- Takes the current from the last AA cell of a toy's battery into a 28 AWG lead. The same part serves the plus end and the minus end.
- The lead is soldered on above the bay's roof.
- Slot in the bay's wall: 9.3 mm wide, about 0.5 mm deep, closed at the sides by lips. The cell's axis is 7.5 mm below the roof.
- Roof: 1.5 mm of ABS, with a 3.3 mm notch above the slot that opens outward. Outside the plate the lowest 0.6 mm of the roof stays under the notch, as a ledge for a tag to catch on.
- Wall below the slot: a groove 3.4 mm wide, from 12 mm under the roof.
- Cells slide in from below. At the minus end a 4.8 mm coil spring is soldered on and presses with about 4 N.
- Peak current 0.85 A.
- Two per toy, so 400,000 a year.

The lead decides the top of this part. A 3 mm wide tag rises 4.5 mm from the plate, with a 0.8 mm eye 3 mm up. The stripped lead hooks into the eye and holds by itself while it is soldered. After fitting, the tag is bent outward by 45 degrees. That locks the plate in the roof's notch yet keeps the eye up off the ABS, away from the soldering heat.

Below the roof a plain plate, 9 x 12 mm, fills the slot and reaches well past the cell's axis, so pip and spring both land on it. A tongue at the lower edge leans 18 degrees into the groove and guides the cell in.

It is stamped from 0.4 mm steel DC01, which bends cleanly, and nickel plated for solder and a lasting contact. Nothing on it depends on polarity, so one tool makes both ends.

CAD program (CadQuery, mm):

```python
"""End contact, drawn lying flat: in the toy +y is up, with y = 0 at the roof's underside, and +z points out to the bay's wall."""

import math
import cadquery as cq

CONTACT_THICK = 0.4
CONTACT_WIDE = 9
CONTACT_HIGH = 12
TAG_WIDE = 3
TAG_BEND = 0.5
TAG_R = 0.2
RAMP_LONG, RAMP_BEND, RAMP_R, RAMP_ANGLE = 2.7, -CONTACT_HIGH - 0.4, 0.4, 18  # a contact's lead-in tongue


def contact_outline(tag):
    """A cell contact's corners (x, y, radius), from the middle of its top edge: a leg with a tag and a tongue."""
    leg, tip, low = CONTACT_WIDE / 2, TAG_WIDE / 2, -CONTACT_HIGH
    tongue = [(-tip, low, 0.2), (-tip, low - RAMP_LONG, 0.6), (tip, low - RAMP_LONG, 0.6), (tip, low, 0.2)]
    corners = [(leg, 0, 0.5), (tip, 0, 0.2), (tip, tag, 0.6), (-tip, tag, 0.6), (-tip, 0, 0.2), (-leg, 0, 0.5)]
    return [(-leg, low, 1), *tongue, (leg, low, 1), *corners]


TERMINAL = contact_outline(4.5)
EYE = (0, 3, 0.8)
TERMINAL_BEND = 45


def folded(flat, y, radius, angle):
    """The plate with all that lies beyond y bent toward the bay's wall."""
    way, arc = math.copysign(1, y), math.radians(angle) * (radius + CONTACT_THICK / 2)
    hinge = CONTACT_THICK + radius
    line = cq.Workplane("XZ", origin=(0, y, 0))
    beyond = line.rect(50, 50).extrude(-way * 50)
    bend = (
        line.center(0, CONTACT_THICK / 2)
        .rect(TAG_WIDE, CONTACT_THICK)
        .revolve(angle, (0, hinge - CONTACT_THICK / 2), (way, hinge - CONTACT_THICK / 2))
    )
    tip = (
        flat.intersect(beyond.translate((0, way * arc, 0)))
        .translate((0, -way * arc, 0))
        .rotate((0, y, hinge), (way, y, hinge), angle)
    )
    return flat.cut(beyond).union(bend).union(tip)


def contact_blank(corners, eye):
    """The contact before it is fitted: its tongue is bent, its tag still straight."""
    plate = cq.Workplane("XY").polyline([c[:2] for c in corners]).close().extrude(CONTACT_THICK)
    for x, y, r in corners:
        corner = cq.selectors.NearestToPointSelector((x, y, CONTACT_THICK / 2))
        plate = plate.edges("|Z").edges(corner).fillet(r)
    plate = plate.cut(cq.Workplane("XY").moveTo(*eye[:2]).circle(eye[2] / 2).extrude(CONTACT_THICK))
    return folded(plate, RAMP_BEND, RAMP_R, RAMP_ANGLE)


result = folded(contact_blank(TERMINAL, EYE), TAG_BEND, TAG_R, TERMINAL_BEND)
```
